What joins the shin tube to the foot in a prosthetic leg, and lets the prosthetist tilt one against the other? That is this part.

All heights are from the centre of the foot's dome, a sphere of 25 mm radius. On it stands a four-sided pyramid, wider at the top: 17 mm across at 34 mm, flanks at 14 degrees, with corners out to 20 mm diameter. M8 set screws must meet the flanks squarely at 29.7 mm. The joint tilts 7 degrees each way, fore-and-aft and sideways, and must then hold. The dome's surface runs from 16 to 23 mm; below it the foot spreads to a flange of 50 mm diameter, which this part must clear at every tilt.

The shin is a 30 mm aluminium tube, upright over the dome and permanently joined. The clamp at its other end starts at 71.5 mm.

Walking brings 1100 N down and 155 N m of bending; the proof load doubles both. Rain and sweat reach it. Yearly need: 200.

Four screws pulling a seat onto a dome load this part hard at its threads and rim, so I make it of stainless 420, turned from bar, hardened and tempered to 34 HRC and polished.

The seat is a ring turned to the dome's radius, from 31 mm diameter at the mouth to 26 mm inside. Above it the pocket opens to a 26.4 mm square with 6.5 mm corners, room for the pyramid's corners at full tilt. This is milled as an undercut from 25.5 mm up, so the seat below stays a closed ring.

The screw holes slope 14 degrees, square to the flanks, and their push draws the seat down. A bulge of 42 mm diameter gives them thread.

The tube stands on a shoulder at 37 mm and is bonded in a 30.1 mm bore, 32 mm deep. The sleeve is 34 mm outside: 155 000 / 1490 = 104 MPa. It ends at 69 mm, clear of the clamp.

The part in build123d (millimetres):

```python
"""Pylon receiver."""

import math
from collections import namedtuple
from build123d import *

To = namedtuple("To", "x y r")
Blend = namedtuple("Blend", "x y r")
DOME_R = 25
PYRAMID_TOP = 34
PYRAMID_W = 17
FLANK = 14
POCKET_D = 26
POCKET_W, POCKET_CORNER, POCKET_FOOT, POCKET_END = 26.4, 6.5, 25.5, 35.5  # room for the pyramid when it tilts fully both ways; it is undercut, so that the seat stays a closed ring
ALIGN_D = 8
ALIGN_Z = 29.7
ALIGN_ANGLES = (0, 90, 180, 270)
ALIGN_R = PYRAMID_W / 2 - (PYRAMID_TOP - ALIGN_Z) * math.tan(math.radians(FLANK))


def dome_r(z):
    return math.sqrt(DOME_R ** 2 - z ** 2)


SEAT_TOP = dome_r(POCKET_D / 2)
TUBE_BORE = 30.1
PYLON_END, TUBE_SEAT, SLEEVE_TOP, PYLON_D, PYLON_BULGE_D = 19.5, 37, 69, 34, 42
PYLON_OUT = [(16.5, PYLON_END), To(PYLON_BULGE_D / 2, 30.5, 35), Blend(PYLON_BULGE_D / 2, 32.5, 1), Blend(PYLON_D / 2, 37.5, 8), (PYLON_D / 2, SLEEVE_TOP - 4.5), (15.9, SLEEVE_TOP)]
PYLON_IN = [(dome_r(PYLON_END), PYLON_END), To(POCKET_D / 2, SEAT_TOP, DOME_R), (POCKET_D / 2, TUBE_SEAT), (TUBE_BORE / 2, TUBE_SEAT), (TUBE_BORE / 2, SLEEVE_TOP - 0.4), (TUBE_BORE / 2 + 0.4, SLEEVE_TOP)]


def resolved(points):
    """An outline as (x, y, r): each point is reached by a line (r = 0) or by an arc."""
    out = []
    for k, p in enumerate(points):
        if isinstance(p, Blend):
            at = Vector(p.x, p.y)
            before, after = (at - Vector(*points[k - 1][:2])).normalized(), (Vector(*points[(k + 1) % len(points)][:2]) - at).normalized()
            turn = math.atan2(before.cross(after).Z, before.dot(after))
            a, b = at - before * (p.r * math.tan(abs(turn) / 2)), at + after * (p.r * math.tan(abs(turn) / 2))
            out += [(a.X, a.Y, 0), (b.X, b.Y, math.copysign(p.r, turn))]
        else:
            out.append((p[0], p[1], p[2] if len(p) > 2 else 0))
    return out


def backward(points):
    path = resolved(points)
    return [To(x, y, -r) for (x, y, _), r in zip(path[::-1], [0] + [p[2] for p in path[:0:-1]])]


def outline(points, plane=Plane.XZ):
    """The sketch that an outline encloses."""
    path, edges = resolved(points), []
    for (x0, y0, _), (x1, y1, r) in zip(path[-1:] + path, path):
        a, b = Vector(x0, y0), Vector(x1, y1)
        if (b - a).length > 1e-6:
            bulge = math.copysign(abs(r) - math.sqrt(max(r * r - (b - a).length ** 2 / 4, 0)), r)
            edges.append(Edge.make_three_point_arc(a, (a + b) / 2 + Vector(y1 - y0, x0 - x1).normalized() * bulge, b) if r else Edge.make_line(a, b))
    return plane * Face(Wire(edges))


def half_section(outside, inside=None):
    """The sketch of a turned piece: radius and height of its outside and its bore, both from the bottom up."""
    if not inside:
        return outline([*outside, (0, outside[-1][1]), (0, outside[0][1])])
    return outline([*outside, *[(0, outside[-1][1])] * (not inside[-1][0]), *backward(inside), *[(0, outside[0][1])] * (not inside[0][0])])


def screw_axis(angle):
    """Where an alignment screw meets the upright pyramid; z points out of the receiver."""
    return Rot(0, 0, angle) * Pos(ALIGN_R, 0, ALIGN_Z) * Rot(0, 90 + FLANK, 0)


with BuildPart() as receiver:
    revolve(half_section(PYLON_OUT, PYLON_IN), Axis.Z)
    with BuildSketch(Plane.XY.offset(POCKET_FOOT)):
        RectangleRounded(POCKET_W, POCKET_W, POCKET_CORNER)
    extrude(amount=POCKET_END - POCKET_FOOT, mode=Mode.SUBTRACT)
    with Locations(*[screw_axis(angle) for angle in ALIGN_ANGLES]):
        Cylinder(ALIGN_D / 2, PYLON_BULGE_D / 2, align=(Align.CENTER, Align.CENTER, Align.MIN), mode=Mode.SUBTRACT)

result = receiver.part
```
